Each end of a loader arm's two tubular beams needs a bearing piece. Datum: the pivot axis; x runs into the beam, y up.

- Pivot: a 20 mm pin in two bought bushes (23 mm seats, 1.5 mm flanges), in a fork 40 mm wide inside.
- Beam: starts at x = 30, but at the bucket end is raked back to x = 79 at its underside; inside 40 mm wide, from y = -37 to 28. Two 11 mm holes in its top wall, at x = 46 and 92 and 18 mm from the inside of its outboard wall, take M10 × 25 screws.
- A 22 mm cross member enters 30 mm deep at (67, -4).
- At full roll-back the bucket fork's floor must stop on this piece; it then passes through (-31, 20) and (-19, 40).
- At full dump an M10 bolt's tip comes up to (46, -20).
- Load 10.5 kN at the pivot, or 280 N m of twist along the beam. Grit, spray.
- Eight a year.

One shape serves all four beam ends, so a single milling program makes the year's eight. 6061-T6 is enough: half of 10.5 kN on a 23 × 15 mm seat is 15 MPa. The twist asks more: 280 N m over the 21 mm between the seats' middles is 13.3 kN on each, or 39 MPa, still far below the alloy's yield of about 275 MPa.

The block is 36 mm thick. With two bush flanges that makes 39 mm, which leaves 1 mm of play in the fork. Bush seat and cross bore are reamed in one setting, so they stay parallel.

The body runs to x = 108 and from y = -20 to 28, so its top bears on the beam's upper wall. The two M10 threads are 22 mm deep and lie either side of the cross bore, with at least 5 mm of metal between.

A horn at the pivot end has a flat about 21 mm long, which meets the fork's floor squarely at roll-back. Under the first screw a 15 mm countersink gives the bolt's tip about 2.4 mm of room at full dump.

The part in build123d (millimetres):

```python
"""Pivot block. Carries two bushes at one end of a beam; tapped M10 from above. At the tip, its horn ends the bucket's roll-back."""

from build123d import *

CLEVIS_T = 5
CLEVIS_H = 42
BUSH_SEAT = 23
ARM_ANGLE = -21
BEAM_H = 75
BEAM_T = 5
BLOCK_L, BLOCK_W, BLOCK_LOW, BLOCK_SCREWS, BLOCK_THREAD = 108, 36, 20, (46, 92), 22
BEAM_TOP = BEAM_H - CLEVIS_H  # so the dumped bucket's bracket lies flat under the beams
BLOCK_TOP = BEAM_TOP - BEAM_T
BLOCK_SINK = 15  # countersink under a block, which clears the tip of a bucket bolt at the end of the dump
ROLL_BACK, HORN_L = 5, 24  # where the blocks' horns meet the floors of the bucket's clevises
CROSS = (67, -4)
CROSS_D = 22
BACK_ANGLE = 68
BUCKET_ANGLE = 28
DUMP = ARM_ANGLE - BUCKET_ANGLE - BACK_ANGLE
UP = (Align.CENTER, Align.CENTER, Align.MIN)
FLIP = Rot(180, 0, 0)
SIDEWAYS = Plane.XZ.location


def plate(outline, t, radius=0, plane=Plane.XY, mode=Mode.ADD):
    """A polygon extruded by t; a point (x, y, r) is rounded by its own radius."""
    with BuildSketch(plane) as sketch:
        points = [p[:2] for p in outline]
        area = sum(a[0] * b[1] - a[1] * b[0] for a, b in zip(points, points[1:] + points[:1]))
        Polygon(*points[::1 if area > 0 else -1], align=None)
        for x, y, *own in outline:
            if r := (own[0] if own else radius):
                fillet(sketch.vertices().sort_by_distance((x, y))[0], r)
    extrude(sketch.sketch, t, dir=plane.z_dir, mode=mode)


def rod(d, start, end, plane=Plane.XY, at=((0, 0),), mode=Mode.ADD):
    """Cylinders square to a plane, from one level to another."""
    with BuildSketch(plane.offset(start)) as sketch:
        with Locations(*at):
            Circle(d / 2)
    extrude(sketch.sketch, end - start, mode=mode)


def bore(d, start, end, plane=Plane.XY, at=((0, 0),)):
    rod(d, start, end, plane, at, Mode.SUBTRACT)


def seat(d, t, at=(0, 0), lead=0.5):
    """A through bore with a lead-in at each mouth."""
    bore(d, 0, t, at=[at])
    with Locations(Pos(*at, 0), Pos(*at, t) * FLIP):
        Cone(d / 2 + lead, d / 2, lead, align=UP, mode=Mode.SUBTRACT)


floor = Rot(0, 0, DUMP - ROLL_BACK) * Pos(0, CLEVIS_T - CLEVIS_H)
heel, toe = ((floor * Pos(-s, 0)).position for s in (0, HORN_L))
with BuildPart() as block:
    plate([(BLOCK_L, -BLOCK_LOW), (BLOCK_L, BLOCK_TOP), (14, BLOCK_TOP, 60), (toe.X, toe.Y, 1), (heel.X, heel.Y, 4), (-14, -BLOCK_LOW, BLOCK_LOW)], BLOCK_W)
    seat(BUSH_SEAT, BLOCK_W)
    seat(CROSS_D, BLOCK_W, CROSS)
    spots = [(x, BLOCK_W / 2) for x in BLOCK_SCREWS]
    bore(8.5, -BLOCK_TOP, BLOCK_LOW, Plane.XZ, spots)
    bore(10, -BLOCK_TOP, BLOCK_THREAD - BLOCK_TOP, Plane.XZ, spots)
    with Locations(Pos(BLOCK_SCREWS[0], -BLOCK_LOW, BLOCK_W / 2) * SIDEWAYS):
        CounterSinkHole(8.5 / 2, BLOCK_SINK / 2, BLOCK_LOW, counter_sink_angle=90)

result = block.part
```
